Housing for the cylinder and jaws of an air gripper. Heights from the base, angles from +x, mm.

- Steel jaws at 30, 150, 270°: feet 9.9×4.93 from z 27.035 and r 3.25, tapered to 6.6 inside r 6.15, necks 5.97, travel 2.4; 70 N each at z 58.
- Piston 19.9 with 12 mm stop faces; room z 5.5 to 18.5; 0.7 MPa.
- Rod 5.965, seal 6×9×2.
- Cam arms 5.2 wide, r 9.3, sweeping z 24.9 to 34.1.
- Cap 20.9×3 from z 2.5, on a DIN 472 21×1 ring.
- Cover 20.7×0.6, top at z 35; M2 screws at r 7.5, 90/210/330°, each in a 90° dimple, 4.5 wide at the cover's underside and narrowing to 2.9 at 0.8 below it.
- Mount: 21 boss, under 1.5 high; M3 at r 14.5, from below under the jaws, from above between; 2 mm pins, under 2 high, at 187.5° and 7.5°.
- M5 ports: z 7 at 230°, z 20 at 190°.
- Two 4 mm slide-in switches near 90°.
- Dry, indoors; 3,000 a year.

Bore, rod guide and jaw slots must stay in line, so they share one piece. At 3,000 a year an extrusion in 6061-T6 pays, because its die forms the undercut switch grooves. The sawn blank is turned from both ends, milled and hard anodised, which lets the steel jaws slide on it directly.

A 6 mm cross wall guides the rod. Its seal groove lies low and leaves a 2.6 mm land next to the cam, where the side load comes in. The T-slots are 10.1 × 5 mm with a 6.04 mm throat. Their round inner ends keep 1 mm of wall beside the M2 threads.

The lower port opens just above the cap through a 1.2 mm drilling. The upper one meets a riser at r 8, outside the piston's 12 mm stop face, so air gets in at the end of the stroke. Switch grooves at 65° and 115° leave 1.2 mm to the T-slots and 0.9 mm to the mounting notch.

The part in CadQuery (millimetres):

```python
"""Body."""

import math
import cadquery as cq

M2, M3, M5 = (2, 0.4, 1.6), (3, 0.5, 2.5), (5, 0.8, 4.2)
DRILL_POINT = 118
EDGE = 0.3  # lead-in chamfers and broken edges
MOUTH = 0.2  # chamfer at the mouths of holes and slots
JAW_ANGLES = (270, 30, 150)
NOTCH_ANGLES = tuple((angle - 60) % 360 for angle in JAW_ANGLES)
PORT_NOTCH, REAR_NOTCH = NOTCH_ANGLES[0], NOTCH_ANGLES[2]
BODY_D, BODY_H = 36, 35
CROWN_W, CROWN_H, CROWN_ROUND = 2.5, 1.5, 0.5  # broad chamfer round the jaw face, and its blend into the side
BORE_D = 20
SEAT_D, SEAT_Z = 21.05, 5  # centring recess, 21 H9 when anodised, which runs on as the cap's seat
SEAT_CONE = 0.6  # length of the cone that stops the cap
ENTRY_D, ENTRY_Z, ENTRY_CONE = 20.5, 7.1, 0.7  # the piston seal passes the lower air drilling unsqueezed, then is led in
RING_Z, RING_GROOVE_D, RING_GROOVE_W = 1.5, 22, 1.1  # groove to DIN 472 for a 21 bore
GASKET_LEAD = 0.4  # length of the lead-in that takes the cap's gasket out of that groove
WALL_Z, WALL_T = 18.5, 6  # cross wall between cylinder and cam chamber, which guides the rod
ROD_HOLE_D = 6
ROD_GROOVE_D, ROD_GROOVE_W, ROD_LAND = 9, 2.3, 0.8  # the seal lies low, and leaves the long land next to the cam
CHAMBER_D, POCKET_R = 9.5, 9.5  # cam chamber, and the centre of the round end of each arm's pocket
RECESS_D = 21.04  # end plate's recess, 21 H8 when anodised
PLATE_T = 0.6
CHAMBER_Z = WALL_Z + WALL_T
ROD_GROOVE_Z = WALL_Z + ROD_LAND
RECESS_Z = BODY_H - PLATE_T
SLOT_Z, SLOT_W, SLOT_H = 27, 10.1, 5
THROAT_W = 6.04  # guides the neck, with 0.04 of play when both are coated
RELIEF = 0.4  # in the floor, so that the foot bears on two lands
LIP_CHAMFER = 0.2  # clears what the wheel's corner leaves on the jaw's shoulder
SLOT_END_R = 6.5  # centre of the slot's round inner end, which leaves 1 of wall beside the M2 threads
MOUNT_PCD = 29
THROUGH_D, NOTCH_W, NOTCH_DEPTH = 3.4, 6.5, 9.5  # for ISO 4762 M3 screws from the jaw side
MOUNT_THREAD, MOUNT_DRILL = 6, 7.5  # depths of the M3 holes in the base
DOWEL_D, DOWEL_DEPTH, DOWEL_ANGLE = 2, 2, PORT_NOTCH - 22.5  # 2 H9 for an ISO 2338 pin, plugged for anodising
DOWEL_SLOT_L = 3  # opposite the dowel hole
PORT_SPREAD = 20
OPEN_PORT = (PORT_NOTCH + PORT_SPREAD, 7, 6.3)
CLOSE_PORT = (PORT_NOTCH - PORT_SPREAD, 20, 20)
SPOT_D, SPOT_DEPTH = 10, 1
PORT_THREAD, PORT_DRILL, AIRWAY_D = 4.8, 6, 1.2
RISER_D, RISER_R, RISER_DEPTH = THROUGH_D, 8, 2.5  # blind hole in the cross wall, from the cylinder up to the closing port's drilling
SPOT_R = BODY_D / 2 - SPOT_DEPTH
SWITCH_SPREAD = 25  # leaves 1.2 of wall to the T-slots, and 0.9 to the notch
SWITCH_ANGLES = (REAR_NOTCH - SWITCH_SPREAD, REAR_NOTCH + SWITCH_SPREAD)
SWITCH_D, SWITCH_R, SWITCH_MOUTH = 4.2, 14.5, 3  # over 4 at the extrusion's low limit, when anodised
SWITCH_STEP_W, SWITCH_STEP_R = 5, 17
SCREW_PCD = 15
SCREW_THREAD, SCREW_DRILL, SCREW_SINK_D = 5.8, 6.6, 4.55  # in the body, whose countersink backs the dimple


def point_length(d):
    """Length of a twist drill's point."""
    return d / 2 / math.tan(math.radians(DRILL_POINT / 2))


def mirrored(half):
    """An outline that is symmetric about its second axis, from its right half."""
    return [*half, *[(-u, v) for u, v in reversed(half)]]


def cut_at(part, tool, *angles):
    """Cut a tool that lies on the +x side, turned about z to each angle."""
    for angle in angles:
        part = part.cut(tool.rotate((0, 0, 0), (0, 0, 1), angle))
    return part


def tapped_hole(thread, depth, drilled, mouth=None, flat=False):
    """The room of a blind tapped hole with a chamfered mouth, down from z = 0."""
    r, core = thread[0] / 2, thread[2] / 2
    sink = mouth / 2 - r if mouth else MOUTH
    tip = drilled + (0 if flat else point_length(2 * core))
    return (
        cq.Workplane("XZ")
        .polyline([(0, -tip), (core, -drilled), (core, -depth), (r, -depth), (r, -sink), (r + sink, 0), (0, 0)])
        .close()
        .revolve()
    )


def switch_groove():
    """A keyhole groove, as the extrusion die forms it."""
    return (
        cq.Sketch()
        .push([(SWITCH_R, 0)]).circle(SWITCH_D / 2)
        .push([(SWITCH_R + SWITCH_D, 0)]).rect(2 * SWITCH_D, SWITCH_MOUTH)
        .push([(SWITCH_STEP_R + SWITCH_D / 2, 0)]).rect(SWITCH_D, SWITCH_STEP_W)
        .reset()
        .clean()
    )


r, seat, bore, rod, chamber, recess = (d / 2 for d in (BODY_D, SEAT_D, BORE_D, ROD_HOLE_D, CHAMBER_D, RECESS_D))
entry, throat, lip_z, ring_top = ENTRY_D / 2, THROAT_W / 2, SLOT_Z + SLOT_H, RING_Z + RING_GROOVE_W
mount_hole = tapped_hole(M3, MOUNT_THREAD, MOUNT_DRILL)
screw_hole = tapped_hole(M2, SCREW_THREAD, SCREW_DRILL, mouth=SCREW_SINK_D)
port_hole = tapped_hole(M5, PORT_THREAD, PORT_DRILL, flat=True)

# Turned shape: ring groove, cap seat, cylinder, cross wall, cam chamber and plate recess
body = (
    cq.Workplane("XZ")
    .polyline([
        (seat + EDGE, 0), (r - EDGE, 0), (r, EDGE), (r, BODY_H - CROWN_H), (r - CROWN_W, BODY_H),
        (recess + MOUTH, BODY_H), (recess, BODY_H - MOUTH), (recess, RECESS_Z), (chamber, RECESS_Z),
        (chamber, CHAMBER_Z), (rod + EDGE, CHAMBER_Z), (rod, CHAMBER_Z - EDGE), (rod, WALL_Z), (bore, WALL_Z),
        (bore, ENTRY_Z + ENTRY_CONE), (entry, ENTRY_Z), (entry, SEAT_Z + SEAT_CONE), (seat, SEAT_Z),
        (seat, ring_top + GASKET_LEAD), (seat + MOUTH, ring_top), (RING_GROOVE_D / 2, ring_top),
        (RING_GROOVE_D / 2, RING_Z), (seat, RING_Z), (seat, EDGE),
    ])
    .close()
    .revolve()
    .edges(cq.selectors.RadiusNthSelector(-1)).edges(">Z").fillet(CROWN_ROUND)
)
body = body.cut(cq.Workplane(origin=(0, 0, ROD_GROOVE_Z)).circle(ROD_GROOVE_D / 2).extrude(ROD_GROOVE_W))

# Switch grooves, with a lead-in at the base
lead_in = cq.Solid.makeCone(SWITCH_D / 2 + EDGE, SWITCH_D / 2 - EDGE, 2 * EDGE, cq.Vector(SWITCH_R, 0, 0))
groove = cq.Workplane().placeSketch(switch_groove()).extrude(BODY_H).union(cq.Workplane(obj=lead_in))
body = cut_at(body, groove, *SWITCH_ANGLES)

# T-slots, each with a pocket for an arm of the cam
neck = (
    cq.Workplane("YZ")
    .polyline(mirrored([
        (throat, SLOT_Z - RELIEF), (throat, lip_z - LIP_CHAMFER), (throat + LIP_CHAMFER, lip_z),
        (throat, lip_z + LIP_CHAMFER), (throat, BODY_H + 1),
    ]))
    .close()
    .extrude(r + 1)
)
slot = cq.Workplane(origin=(SLOT_END_R + r / 2, 0, SLOT_Z)).slot2D(r + SLOT_W, SLOT_W).extrude(SLOT_H)
pocket = (
    cq.Workplane(origin=(POCKET_R / 2, 0, CHAMBER_Z))
    .slot2D(POCKET_R + THROAT_W, THROAT_W)
    .extrude(SLOT_Z - CHAMBER_Z)
)
for tool in (neck, slot, pocket):
    body = cut_at(body, tool, *JAW_ANGLES)

# Notches and through holes for mounting from the jaw side
for z, height, taper in ((BODY_H - NOTCH_DEPTH, NOTCH_DEPTH, 0), (BODY_H - EDGE, 2 * EDGE, -45)):
    notch = (
        cq.Workplane(origin=(MOUNT_PCD / 2 + NOTCH_W / 2, 0, z))
        .slot2D(2 * NOTCH_W, NOTCH_W)
        .extrude(height, taper=taper)
    )
    body = cut_at(body, notch, *NOTCH_ANGLES)
underside = cq.Workplane(cq.Plane((0, 0, 0), (1, 0, 0), (0, 0, -1)))  # angles run the other way here
body = (
    body.copyWorkplane(underside)
    .polarArray(MOUNT_PCD / 2, -PORT_NOTCH, 360, 3)
    .cskHole(THROUGH_D, THROUGH_D + 2 * MOUTH, 90)
)
body = cut_at(body, screw_hole.translate((SCREW_PCD / 2, 0, RECESS_Z)), *NOTCH_ANGLES)

# Base: tapped holes, dowel hole and dowel slot
body = cut_at(body, mount_hole.rotate((0, 0, 0), (1, 0, 0), 180).translate((MOUNT_PCD / 2, 0, 0)), *JAW_ANGLES)
dowel = cq.Workplane(origin=(MOUNT_PCD / 2, 0, 0))
body = cut_at(body, dowel.circle(DOWEL_D / 2).extrude(DOWEL_DEPTH), DOWEL_ANGLE)
body = cut_at(body, dowel.slot2D(DOWEL_SLOT_L, DOWEL_D).extrude(DOWEL_DEPTH), DOWEL_ANGLE + 180)
dowel_mouths = sorted(body.faces("<Z").val().innerWires(), key=lambda wire: wire.Length())[:2]
body = body.newObject([edge for wire in dowel_mouths for edge in wire.Edges()]).chamfer(EDGE)

# Air ports: spot face, thread and drilling; the upper drilling reaches the cylinder by a riser
riser = cq.Workplane(origin=(RISER_R, 0, WALL_Z)).circle(RISER_D / 2).extrude(RISER_DEPTH)
riser_point = cq.Solid.makeCone(RISER_D / 2, 0, point_length(RISER_D), cq.Vector(RISER_R, 0, WALL_Z + RISER_DEPTH))
body = cut_at(body, riser, CLOSE_PORT[0])
body = cut_at(body, cq.Workplane(obj=riser_point), CLOSE_PORT[0])
for angle, z, airway_z in (OPEN_PORT, CLOSE_PORT):
    spot = cq.Workplane("YZ", origin=(SPOT_R, 0, z)).circle(SPOT_D / 2).extrude(2 * SPOT_DEPTH)
    thread = port_hole.rotate((0, 0, 0), (0, 1, 0), 90).translate((SPOT_R, 0, z))
    airway = cq.Workplane("YZ", origin=(bore - 1, 0, airway_z)).circle(AIRWAY_D / 2).extrude(r - bore)
    for tool in (spot, thread, airway):
        body = cut_at(body, tool, angle)

result = body
```
